Design the plate that closes the top of a welding arm's pedestal and holds the arm down. All positions are from the plate's centre.

- Above: the arm's cast foot, 343 mm square, with four 18 mm holes on a 300 mm square. On one side the foot runs out into a connector box, 204 mm wide, which also stands on the plate and reaches 185 mm from the centre. M16 bolts come from above and reach 28.5 mm below the foot.
- Below: a square steel tube, 180 mm outside with an 8 mm wall, is welded on centrally. Its other end is welded shut, so its inside has to be vented upward.
- The plate must support the whole foot, and may be up to 450 mm square.
- An emergency stop tips the arm with 3,800 N m in any direction.
- The bolts must go in with one spanner, from above.
- It is painted together with the pedestal. Yearly need: 3,000.

One spanner means the threads belong in the plate. Four M16 holes are tapped right through 35 mm of S235, so the bolts hold over about 28 mm, or 1.8 diameters.

The worst tipping direction is along a diagonal, where one bolt pulls with 3,800 / 0.424 = 9 kN. It acts about 93 mm outside the tube's corner. Across the 300 mm of plate that resists there, this gives about 14 MPa, so the plate stays stiff under the foot.

At 380 mm square it reaches 18.5 mm past the foot on three sides, and 5 mm past the connector box on the fourth. A 60 mm hole in the middle vents the tube.

The outline is plasma cut, which suits thick plate with no close edge tolerances. A 1 mm chamfer on both faces removes the burr and gives the paint an edge to hold on. The lower ends of the threads are countersunk to 18 mm.

The model, in build123d:

```python
"""Top plate. The origin is the middle of its underside, and z points up to the arm."""

import math
from collections import namedtuple
from build123d import *

LEAD_IN = 0.5
MARK_TIP = 0.1
PITCH = {3: 0.5, 4: 0.7, 5: 0.8, 6: 1, 8: 1.25, 10: 1.5, 12: 1.75, 16: 2}
DRILL_POINT = 140
TAP_RUN_OUT = 2.5
SIDES = {"+X": (1, 0, 0), "-X": (-1, 0, 0), "+Y": (0, 1, 0), "-Y": (0, -1, 0), "+Z": (0, 0, 1), "-Z": (0, 0, -1)}
ORIGIN = (0, 0, 0)


def way(side):
    return Vector(SIDES[side] if isinstance(side, str) else side).normalized()


def facing(up, at=ORIGIN, x=None):
    """The plane at a point that looks along a side or a vector."""
    z = way(up)
    x = way(x or ("+Y" if abs(z.X) > 0.9 else "+X"))
    return Plane(at, x_dir=x - z * x.dot(z), z_dir=z)


def stand(up, at=ORIGIN, x=None):
    """The place of a piece whose own z points along up."""
    return facing(up, at, x).location


def point(frame, *at):
    return tuple((frame * Pos(*at)).position)


def polar(radius, angle):
    return radius * math.cos(math.radians(angle)), radius * math.sin(math.radians(angle))


def corners_of(up, centre, width, height):
    return [point(stand(up, centre), i * width / 2, j * height / 2, 0) for j in (-1, 1) for i in (-1, 1)]


def at_level(points, x=None, y=None, z=None):
    """The same pattern in a parallel plane."""
    return [tuple(old if new is None else new for old, new in zip(p, (x, y, z))) for p in points]


def spun(profile, up="+Z", at=ORIGIN):
    """A solid of revolution from (diameter, height) points."""
    half = Wire.make_polygon([(d / 2, 0, z) for d, z in profile])
    return stand(up, at) * Solid.revolve(Face(half), 360, Axis.Z)


def rounded_corners(corners):
    """The corner circles (u, v, radius) of a counter-clockwise polygon of (u, v, radius); hollow corners get a negative radius."""
    circles = []
    for before, here, after in zip(corners[-1:] + corners[:-1], corners, corners[1:] + corners[:1]):
        a, b = ((Vector(p[:2]) - Vector(here[:2])).normalized() for p in (before, after))
        centre = Vector(here[:2]) + (a + b) * (here[2] / abs(a.cross(b).Z))
        circles.append((centre.X, centre.Y, math.copysign(here[2], b.cross(a).Z)))
    return circles


def oblong(u0, u1, v0, v1, r):
    return rounded_corners([(u0, v0, r), (u1, v0, r), (u1, v1, r), (u0, v1, r)])


def arcs_of(circles, inset=0):
    """Start, middle and end of each arc of the outline that runs round the circles on their tangents."""
    normals = [math.degrees(math.atan2(b[1] - a[1], b[0] - a[0]) - math.acos((a[2] - b[2]) / math.dist(a[:2], b[:2])))
               for a, b in zip(circles, circles[1:] + circles[:1])]
    arcs = []
    for (u, v, r), first, last in zip(circles, normals[-1:] + normals[:-1], normals):
        sweep = (last - first) % 360 - (360 if r < 0 else 0)
        arcs.append([Vector(u, v) + Vector(polar(r - inset, first + sweep * f)) for f in (0, 0.5, 1)])
    return arcs


def outline(circles, inset=0):
    arcs = arcs_of(circles, inset)
    return Wire([edge for arc, after in zip(arcs, arcs[1:] + arcs[:1]) for edge in (Edge.make_three_point_arc(*arc), Edge.make_line(arc[2], after[0]))])


def slab(circles, z0, z1, up="+Z"):
    return Solid.extrude(facing(up).offset(z0) * Face(outline(circles)), way(up) * (z1 - z0))


def stepped(up, circles, levels):
    """A body through one outline, set in by so much at each (height, inset)."""
    return Solid.make_loft([facing(up).offset(h) * outline(circles, inset) for h, inset in levels], ruled=True)


Cut = namedtuple("Cut", "kind note up points d depth inner size fit pitch tip", defaults=(0, None, False, 0, None))


def tapped(note, up, points, d, depth, pitch=0):
    return Cut("tap", note, up, points, d, depth, pitch=pitch or PITCH[d])


def countersunk(note, up, points, d):
    return Cut("sink", note, up, points, d, d / 2)


def chamfered(note, up, centre, size, r, width):
    """A chamfer round a rectangular plate whose corners have the radius r."""
    return Cut("rim", note, up, [centre], 2 * r, width, size=size)


def pilot_hole(cut):
    """Diameter and full depth of the drill for a hole."""
    if cut.kind == "tap":
        return cut.d - cut.pitch, cut.depth + TAP_RUN_OUT * cut.pitch
    return (cut.d - 0.2, cut.depth + 1) if cut.kind == "ream" else (cut.d, cut.depth)


def drill_point(d):
    """Large drills have inserts, and leave a flat floor."""
    return DRILL_POINT if d <= 25 else 180


def drill_tip(d, angle=None):
    return d / 2 * math.tan(math.radians(90 - (angle or drill_point(d)) / 2))


def cutter(cut):
    """What one feature takes away, with its mouth at the origin."""
    d, floor = cut.d, -cut.depth
    if cut.kind == "pad":
        return slab(oblong(-cut.size[0] / 2, cut.size[0] / 2, -cut.size[1] / 2, cut.size[1] / 2, d / 2 + 0.5), floor, 1)
    if cut.kind == "seat":
        mouth = [(d, -LEAD_IN), (d + 2 * LEAD_IN, 0), (d + 2 * LEAD_IN, 1)] if cut.fit else [(d, 1)]
        return spun([(0, floor), (d, floor), *mouth, (0, 1)])
    if cut.kind in ("spigot", "groove"):
        mouth = [(cut.inner - 2 * LEAD_IN - 2, 1), (cut.inner, -LEAD_IN)] if cut.fit else [(cut.inner, 1)]
        return spun([(cut.inner, floor), (d, floor), (d, 1), *mouth])
    if cut.kind == "sink":
        return spun([(0, floor), (d, 0), (d, 1), (0, 1)])
    if cut.kind == "rim":
        rim = centred(ORIGIN, cut.size, d / 2)
        return stepped("+Z", rim, [(floor - 1, -2), (1, -2)]) - stepped("+Z", rim, [(floor - 1, -1), (1, 1 - floor)])
    if cut.kind == "mark":
        flat, length = MARK_TIP / 2, math.hypot(*cut.size)
        line = stepped("+Z", [(0, 0, d / 2 + 1), (length, 0, d / 2 + 1)], [(floor + flat, d / 2 + 1 - flat), (1, 0)])
        return line.rotate(Axis.Z, math.degrees(math.atan2(*cut.size[::-1])))
    core, deep = pilot_hole(cut)
    step = [] if cut.kind == "drill" else [(core, floor), (d, floor)]
    return spun([(0, -deep - drill_tip(core, cut.tip)), (core, -deep), *step, (d, 1), (0, 1)])


def machine(cuts):
    """Takes the features, one after the other, out of the part that is being built."""
    for cut in cuts:
        tool = cutter(cut)
        add([stand(cut.up, p) * tool for p in cut.points], mode=Mode.SUBTRACT)


FLOOR_T = 40
TOP_PLATE = 380
TOP_T = 35
BOLT_SQUARE, VENT = 300, 60  # four M16 under the arm's foot; the hole that vents the tube
ANCHORS = corners_of("+Z", (0, 0, FLOOR_T), BOLT_SQUARE, BOLT_SQUARE)
TOP_CORNER = 6
PLATE_CHAMFER = 1
TOP_OUTLINE = oblong(-TOP_PLATE / 2, TOP_PLATE / 2, -TOP_PLATE / 2, TOP_PLATE / 2, TOP_CORNER)
TOP_RIMS = [*(chamfered("rim", up, (0, 0, z), (TOP_PLATE, TOP_PLATE), TOP_CORNER, PLATE_CHAMFER) for up, z in (("-Z", 0), ("+Z", TOP_T))),
            countersunk("open ends of the threads", "-Z", at_level(ANCHORS, z=0), 16 + 2 * PLATE_CHAMFER)]
TOP_CUTS = [tapped("base bolts", "+Z", at_level(ANCHORS, z=TOP_T), 16, TOP_T + 4)]


def centred(at, size, r):
    return oblong(at[0] - size[0] / 2, at[0] + size[0] / 2, at[1] - size[1] / 2, at[1] + size[1] / 2, r)


with BuildPart() as plate:
    extrude(Face(outline(TOP_OUTLINE)), TOP_T)
    Hole(VENT / 2)
    machine(TOP_CUTS + TOP_RIMS)

result = plate.part
```
